A flight controller's gyroscope must not feel motors that turn at up to 50,000 rpm, so its 1 mm thick board is to float on four of these, 200,000 a year. Each sits on a post that tapers from 2.9 to 2.8 mm and rises from a 5.2 mm shoulder; with that shoulder as datum, the board's underside belongs at 1.7 mm, and a cover screwed to the post closes the space at 4.5 mm. The board has a 4.0 mm round notch at each corner, open to the outside through a 3.8 mm mouth.

The board may touch nothing hard, so a soft sleeve has to fill the space between shoulder and cover and hold the board in a groove. Silicone is soft enough and is compression moulded, with two side cores for the groove.

Free, the sleeve is 5.2 mm high. The cover shortens it to 4.5 mm, 0.35 mm at each end or 13 %, so it can't rattle. The groove starts 2.05 mm up, which puts the board at 1.7 mm once the sleeve is squeezed.

The groove is 1.0 mm wide and leaves a 4.0 mm waist, which pushes into the notch from outside. The flanges are 5.2 mm across, as wide as the shoulder, and overlap the board by 0.6 mm.

A 2.7 mm bore grips the post by 0.1 to 0.2 mm and leaves almost 0.6 mm of silicone between post and board. The outer edges at both ends are rounded by 0.5 mm.

CAD program (CadQuery, mm):

```python
"""Grommet. Soft mount: the board sits in its groove."""

import cadquery as cq

RIB_TOP = 17.5
POST_TOP = 22.5
SPIGOT = 0.5
RIM = POST_TOP - SPIGOT
BOARD_THICK = 1
BOARD_Z = 19.2
GROMMET_D, GROMMET_WAIST, GROMMET_BORE, GROMMET_EDGE = 5.2, 4, 2.7, 0.5
GROMMET_SQUEEZE = 0.35  # at each end: it is drawn free, and the post's screw shortens it by 13 %
GROMMET_Z, GROMMET_HIGH = RIB_TOP - GROMMET_SQUEEZE, RIM - RIB_TOP + 2 * GROMMET_SQUEEZE

high, groove, outer, waist = GROMMET_HIGH, BOARD_Z - GROMMET_Z, GROMMET_D / 2, GROMMET_WAIST / 2

board = cq.Workplane("XY").workplane(offset=groove).circle(outer + 1).circle(waist).extrude(BOARD_THICK)
grommet = (
    cq.Workplane("XY")
    .circle(outer)
    .extrude(high)
    .edges("%CIRCLE")
    .fillet(GROMMET_EDGE)
    .faces(">Z")
    .workplane()
    .hole(GROMMET_BORE)
    .cut(board)
)

result = grommet
```
